At a robot's wrist two axes cross at right angles, and this housing holds the gears between them. From the crossing point, x runs back along the forearm and y along the tilt axis. At x = 100 a turning tube's flange bolts on: pilot 70, eight M6 on an 82 circle, a 4 mm clocking pin at radius 41, and a nose of 46 mm that reaches in to x = 50. At y = 57 a reducer seats: spigot 90, eight M5 on 100. A tilting body, bored 116 and 136 outside, turns round this part from y = 42 on. At y = −80 a 96 mm cap, 7 thick, closes it: spigot 76, three M4 on 86. Two 67 mm mitre gears mesh inside, in oil. Peak torque: 178 N·m about either axis. Doors leave 100 mm above and below; dusty; gauge blades 4 mm wide set both zeros, in notches that meet one at radius 60 on the +y side of the forearm's end, at x = 101, and one at radius 64 on top of the tilting body's rim; 300 yearly.

The wrist sits at the far end of the arm, so the housing must be light, and it has to hold oil. I cast it in A356 in sand, on a T-shaped core that leaves through the three mouths, and bore it from those mouths.

The outside is a bulb of 74 mm radius about the tilt axis, which blends into a circle of 66 mm radius at the rear flange. That stays well inside the door's 100 mm. The gear room has a radius of about 64 mm in the middle, which leaves 9 to 10 mm of wall there and lets the gears turn freely.

On the reducer's side a hub of 112 mm stands into the tilting body, with 2 mm of gap all round. At the peak each M6 in the rear flange takes 178 / 0.041 / 8 = 543 N of shear, which friction in the joint carries.

The cap lies in a recess, so it ends flush. A threaded oil port opens on top, and two small notches take the gauge blades that set the zeros.

The part in FreeCAD (millimetres):

```python
"""Wrist housing. Axes 4 (x, along the forearm) and 5 (y, the tilt axis) cross at the origin; axis 3 is the elbow's, and axis 6 the tool flange's."""

import math
import FreeCAD as App
import Part
from FreeCAD import Vector

LEAD_IN = 0.5
PITCH = {3: 0.5, 4: 0.7, 5: 0.8, 6: 1, 8: 1.25, 10: 1.5, 12: 1.75, 16: 2}
GREASE_THREAD = (10, 1)  # the oil port's thread: diameter and pitch
ZERO_NOTCH = (4, 3)  # width, depth
WAYS = {"+X": (1, 0, 0), "-X": (-1, 0, 0), "+Y": (0, 1, 0), "-Y": (0, -1, 0), "+Z": (0, 0, 1), "-Z": (0, 0, -1)}


def face(way, x=0, y=0, z=0):
    """A face of a piece; its z points out of the metal."""
    x_dir = Vector(0, 1, 0) if "X" in way else Vector(1, 0, 0)
    z_dir = Vector(*WAYS[way])
    return App.Placement(Vector(x, y, z), App.Rotation(x_dir, z_dir.cross(x_dir), z_dir, "ZXY"))


def shifted(on, x, y, z):
    """A face moved along its own axes."""
    return on * App.Placement(Vector(x, y, z), App.Rotation())


def polar(radius, angle):
    return radius * math.cos(math.radians(angle)), radius * math.sin(math.radians(angle))


def circle(count, pcd, start):
    return [polar(pcd / 2, start + 360 * k / count) for k in range(count)]


MIDDLE = [(0, 0)]
# bolt circles: count, thread, pitch circle diameter, start angle
CASE_SCREWS = (8, 5, 100, 22.5)
ROLL_SCREWS = (8, 6, 82, 22.5)
CAP_SCREWS = (3, 4, 86, 0)
ROLL_DOWEL = (4, 12, 41)  # diameter, length, distance from the axis; one half is pressed in, the other slides
REDUCER_SPIGOT = 90
ROLL_PILOT = 70
HOUSING_X = 100  # rear face of the wrist housing, from axis 5
HOUSING_R, BULB_R, BULB_Y = 66, 74, 80
BULB = ((0, BULB_R), (25, 71), (50, 64), (68, 57), (77, 52))  # y, radius
SEAM_Y, TILT_SEAT_Y, TILT_HUB_R = 40, 57, 56
CAP_D = 96
CAP_T = 7
CAP_SPIGOT = 76
NECK_R = 68
HOUSING_REAR, TILT_FACE = face("+X", HOUSING_X), face("+Y", y=TILT_SEAT_Y)
NEAR_CAP_FACE = face("-Y", y=-BULB_Y)
SEAM_FACE = face("+Y", y=SEAM_Y)
ALONG_Y = face("+Y")
WRIST_PORT = face("+Z", 66, 0, 66)  # the two rooms of the wrist are one bath, filled to three quarters with gear oil ISO VG 150, so that every mesh dips in any attitude

# stepped bores: (diameter, depth) from the face inward
HOUSING_SEATS = (
    (NEAR_CAP_FACE, ((CAP_D + 2, CAP_T), (CAP_SPIGOT, CAP_T + 14))),
    (HOUSING_REAR, ((ROLL_PILOT, 72),)),
    (TILT_FACE, ((REDUCER_SPIGOT, 27),)),
)


def tapped(on, screws, depth):
    count, m, pcd, start = screws
    return on, circle(count, pcd, start), m, depth, PITCH[m]


# holes: face, spots, diameter, depth, pitch of the thread (0 for a plain hole)
HOUSING_HOLES = (
    tapped(shifted(NEAR_CAP_FACE, 0, 0, -CAP_T), CAP_SCREWS, 9),
    tapped(HOUSING_REAR, ROLL_SCREWS, 13),
    tapped(TILT_FACE, CASE_SCREWS, 11),
    (HOUSING_REAR, [(ROLL_DOWEL[2], 0)], ROLL_DOWEL[0], ROLL_DOWEL[1] / 2, 0),
    (shifted(WRIST_PORT, 0, 0, 7), MIDDLE, 18, 7, 0),
    (WRIST_PORT, MIDDLE, GREASE_THREAD[0] - GREASE_THREAD[1], 33, 0),
    (WRIST_PORT, MIDDLE, GREASE_THREAD[0], 10, GREASE_THREAD[1]),
)
HOUSING_NOTCHES = ((HOUSING_REAR, 60, 0), (SEAM_FACE, 64, -90))  # each runs outward from a radius, at an angle


def outline(points):
    """A closed profile through points (radius, height); a third number rounds that corner."""
    corners = [Vector(p[0], 0, p[1]) for p in points]
    bends = []
    for k, p in enumerate(points):
        corner = corners[k]
        if len(p) > 2:
            radius = p[2]
            a = (corners[k - 1] - corner).normalize()
            b = (corners[(k + 1) % len(corners)] - corner).normalize()
            half = a.getAngle(b) / 2
            reach = radius / math.tan(half)
            middle = corner + (a + b).normalize() * (radius / math.sin(half) - radius)
            bends.append((corner + a * reach, middle, corner + b * reach))
        else:
            bends.append((corner, None, corner))
    edges = []
    for k, (start, middle, end) in enumerate(bends):
        if middle is not None:
            edges.append(Part.Arc(start, middle, end).toShape())
        edges.append(Part.LineSegment(end, bends[(k + 1) % len(bends)][0]).toShape())
    return Part.Face(Part.Wire(edges))


def spin(profile, on):
    """Revolves a profile (radius, height, corner radius) about the z of a face."""
    solid = outline(profile).revolve(Vector(0, 0, 0), Vector(0, 0, 1), 360)
    return solid.transformed(on.toMatrix())


def bore(on, steps):
    """A stepped bore, each step with its lead-in."""
    profile, top = [(0, 0)], 0
    for d, depth in steps:
        profile += [(d / 2 + LEAD_IN, -top), (d / 2, -top - LEAD_IN), (d / 2, -depth)]
        top = depth
    return spin(profile + [(0, -top)], on)


def drill(on, spots, d, depth, pitch):
    """A hole pattern. A blind thread is drilled three pitches deeper."""
    profile = [(0, 0), (d / 2, 0), (d / 2, -depth)]
    if pitch:
        profile += [((d - pitch) / 2, -depth), ((d - pitch) / 2, -depth - 3 * pitch)]
    profile.append((0, profile[-1][1]))
    return [spin(profile, shifted(on, x, y, 0)) for x, y in spots]


def key_outline(width, length):
    r, h = width / 2, (length - width) / 2
    return Part.Face(Part.Wire([
        Part.LineSegment(Vector(r, -h, 0), Vector(r, h, 0)).toShape(),
        Part.Arc(Vector(r, h, 0), Vector(0, h + r, 0), Vector(-r, h, 0)).toShape(),
        Part.LineSegment(Vector(-r, h, 0), Vector(-r, -h, 0)).toShape(),
        Part.Arc(Vector(-r, -h, 0), Vector(0, -h - r, 0), Vector(r, -h, 0)).toShape(),
    ]))


def notch(on, r, angle):
    width, depth = ZERO_NOTCH
    key = key_outline(width, width + 10).extrude(Vector(0, 0, -depth))
    turn = App.Placement(Vector(0, 0, 0), App.Rotation(Vector(0, 0, 1), angle - 90))
    return key.transformed(shifted(on * turn, 0, r + 5, 0).toMatrix())


def trim(on, d, bore_d=0, height=200):
    """What stands above a face."""
    waste = Part.makeCylinder(d / 2, height)
    if bore_d:
        waste = waste.cut(Part.makeCylinder(bore_d / 2, height))
    return waste.transformed(on.toMatrix())


def bulb_section(x, share):
    """The bulb's outline across axis 4, blended by share into the circle of the rear face; the halves lean in from the parting."""
    quarter = [*BULB, (BULB_Y + 3, 36), (BULB_Y + 4, 18)]
    spots = []
    for y, z in quarter:
        angle = math.atan2(z, y)
        spots.append((y + (HOUSING_R * math.cos(angle) - y) * share, z + (HOUSING_R * math.sin(angle) - z) * share))
    tip = BULB_Y + 4.5 + (HOUSING_R - BULB_Y - 4.5) * share
    half = [(tip, 0), *spots[::-1], *[(-y, z) for y, z in spots[1:]], (-tip, 0)]
    edges = []
    for side in (1, -1):
        curve = Part.BSplineCurve()
        curve.interpolate(Points=[Vector(x, y, side * z) for y, z in half],
                          InitialTangent=Vector(0, 0, side), FinalTangent=Vector(0, 0, -side))
        edges.append(curve.toShape())
    return edges


def housing_skin():
    upper = bulb_section(0, 0)[0]
    tip = BULB_Y + 4.5
    axis = Part.LineSegment(Vector(0, -tip, 0), Vector(0, tip, 0)).toShape()
    bulb = Part.Face(Part.Wire([upper, axis])).revolve(Vector(0, 0, 0), Vector(0, 1, 0), -180)
    sections = ((0, 0), (20, 0.03), (40, 0.14), (60, 0.36), (80, 0.66), (HOUSING_X, 1))
    rear = Part.makeLoft([Part.Wire(bulb_section(x, share)) for x, share in sections], True, False, False, 8)
    return bulb.fuse(rear).removeSplitter()


def housing_room():
    """The gear room"""
    return spin([(0, -BULB_Y + 21), (44, -BULB_Y + 21, 4), (57, -42, 20), (BULB_R - 9, 0, 40), (60, 30, 6), (0, 30)], ALONG_Y)


housing = housing_skin()
housing = housing.cut(trim(NEAR_CAP_FACE, 200))
housing = housing.cut(trim(SEAM_FACE, 2 * NECK_R + 4, 2 * TILT_HUB_R))
housing = housing.cut(trim(TILT_FACE, 2 * TILT_HUB_R + 2))
housing = housing.cut(housing_room()).removeSplitter()
for on, steps in HOUSING_SEATS:
    housing = housing.cut(bore(on, steps))
housing = housing.removeSplitter()
housing = housing.cut([hole for pattern in HOUSING_HOLES for hole in drill(*pattern)])
for on, r, angle in HOUSING_NOTCHES:
    housing = housing.cut(notch(on, r, angle))

result = housing.removeSplitter()
Part.show(result)
```
